Design a holder for an M8 x 1 inductive switch on the end face of a gripper. The user pushes the switch down to a stop in the gripper and then clamps it with one screw.

Datum: a point on the end face; x outward, y across, z up, mm.

- Switch: axis parallel to z, at x 5, y 0.
- End face: M3 threads, 6.8 deep, at (y,z) (6.4,3.5), (6.4,-3.5) and (-6.4,0), for cap screws with 5.5 heads.
- Room: x up to 19, y ±25, z from -8.5 (a shoulder) to 16.
- The same piece must fit the opposite end face, turned half round about y.
- Load: the switch and its cable only; dry hall, 0 to 70 °C.
- 2,400 a year.

The holder must flex to clamp but carries next to nothing, so it is moulded in PA6. At 2,400 a year one mould serves both ends, because the shape is symmetrical in z.

It is a block of 20 x 16 x 11.5 mm with a bore for the switch and a 1 mm slit from the bore to one side. Two screws hold the block. The third crosses the slit and draws the outer half onto the switch.

The mould opens along the screws. Two slides form bore and slit and meet in the middle, so the bore is narrowest there, at 7.9 mm, the mean size of the switch's thread. All drawn faces have 0.6° of draft.

The screw heads sit in 6 mm counterbores, which leave about 0.7 mm to the bore and only 0.5 mm to the block's sides. That is thin, so the screws are tightened gently.

The model, in build123d:

```python
"""Sensor bracket. Origin in the middle of the face that lies on the housing."""

from math import radians, tan
from build123d import *

BODY_L = 81
SENSOR_X = 45.5
SENSOR_D = 7.9
BRACKET_T = 11.5
BRACKET_W = 20
BRACKET_H = 16
BRACKET_R = 0.8
BRACKET_SLIT = 1
BRACKET_SCREW_Y = 6.4
BRACKET_SCREW_Z = 3.5
BRACKET_HOLE_D, BRACKET_BORE_D, BRACKET_BORE_DEPTH, DRAFT = 3.2, 6, 3.3, 0.6
BRACKET_HOLES = [(BRACKET_SCREW_Y, BRACKET_SCREW_Z), (BRACKET_SCREW_Y, -BRACKET_SCREW_Z), (-BRACKET_SCREW_Y, 0)]
SIDES = (1, -1)
ON = (Align.CENTER, Align.CENTER, Align.MIN)
UNDER = (Align.CENTER, Align.CENTER, Align.MAX)


def bracket_keyhole(side):
    """The upper or lower half of the switch's bore and of the slit that lets it close."""
    flare = BRACKET_H / 2 * tan(radians(DRAFT))
    with BuildPart() as keyhole:
        for z, grow in ((0, 0), (side * BRACKET_H / 2, flare)):
            with BuildSketch(Plane.XY.offset(z)), Locations((SENSOR_X - BODY_L / 2, 0)):
                Rectangle(BRACKET_SLIT + 2 * grow, BRACKET_W / 2, align=(Align.CENTER, Align.MAX))
        loft(ruled=True)
        with Locations(Plane((SENSOR_X - BODY_L / 2, 0, 0), x_dir=(0, -1, 0), z_dir=(0, 0, side))):
            Cone(SENSOR_D / 2, SENSOR_D / 2 + flare, BRACKET_H / 2, align=ON)
    return keyhole.part


keyholes = [bracket_keyhole(side) for side in SIDES]
with BuildPart() as bracket:
    with BuildSketch(Plane.YZ):
        Rectangle(BRACKET_W, BRACKET_H)
    extrude(amount=BRACKET_T, taper=DRAFT)
    fillet(bracket.edges().filter_by_position(Axis.X, 1, BRACKET_T + 1), BRACKET_R)
    add(keyholes, mode=Mode.SUBTRACT)
    with Locations(Plane.YZ.offset(BRACKET_T)), Locations(*BRACKET_HOLES):
        for d, depth in ((BRACKET_BORE_D, BRACKET_BORE_DEPTH), (BRACKET_HOLE_D, BRACKET_T)):
            Cone(d / 2, d / 2 + depth * tan(radians(DRAFT)), depth, align=UNDER, mode=Mode.SUBTRACT)

result = bracket.part
```
